In each phase of a regulator, 50 A passes continuously from a fuse to a thyristor module. This part makes that connection.

Datum: the module's terminal, an M5 thread. The fuse's M6 stud stands 4.7 to the left and 20 in front, on an insulating stand-off whose top is level with the terminal. The fuse tag, 12.7 wide, lies on this part. Its other end is bolted down 3 mm higher than the terminal, and the fuse must lie level. The module's next terminal carries a conductor that comes within 14 mm on the right, at a different potential; keep at least 5.5 mm from it. Steel that is earthed stands 24.8 to the left of the terminal in the nearest case, with the same 5.5 to keep. The joints heat and cool with the load. We need 3,000 a year.

The fuse sets the thickness: its far end is 3 mm up, so a flat 3 mm plate brings this end level with no bend. I cut it from copper sheet, tumble the edges and tin it for lasting contact.

The stud is 4.7 off the terminal's line. Rather than a cranked strip, I use one plain rectangle that covers both holes, 19.7 x 38 with 3 mm corners. It reaches 9 past the stud's centre on the left and 6 past the terminal's on the right. That leaves 8 mm to the neighbouring conductor and 11 to the earthed steel.

The holes are 5.5 for M5 and 6.6 for M6, enough play for the module and stand-off to settle. The least copper is beside the larger hole: (19.7 - 6.6) x 3 = 39 mm². At 50 A that is 1.3 A/mm², so the link adds little heat of its own.

The part in build123d (millimetres):

```python
"""Fuse link. x counts from the middle of the module, so the brief's terminal is at (-25, 0, 0); the front is towards -y."""

from build123d import *

FIN_PITCH = 9.9
LINE_X = -3 * FIN_PITCH
LINK_T, LINK_R, LINK_EDGE, LINK_SIDE, STUD_OUT = 3, 3, 9, 6, 20  # half-hard copper
M5_CLEAR = 5.5
M6_CLEAR = 6.6
TERMINALS = (-25, -5, 15)

left, right = LINE_X - LINK_EDGE, TERMINALS[0] + LINK_SIDE
with BuildPart() as link:
    with BuildSketch():
        with Locations(((left + right) / 2, -STUD_OUT / 2)):
            RectangleRounded(right - left, STUD_OUT + 2 * LINK_EDGE, LINK_R)
    extrude(amount=LINK_T)
    with Locations((TERMINALS[0], 0)):
        Hole(M5_CLEAR / 2)
    with Locations((LINE_X, -STUD_OUT)):
        Hole(M6_CLEAR / 2)

result = link.part
```
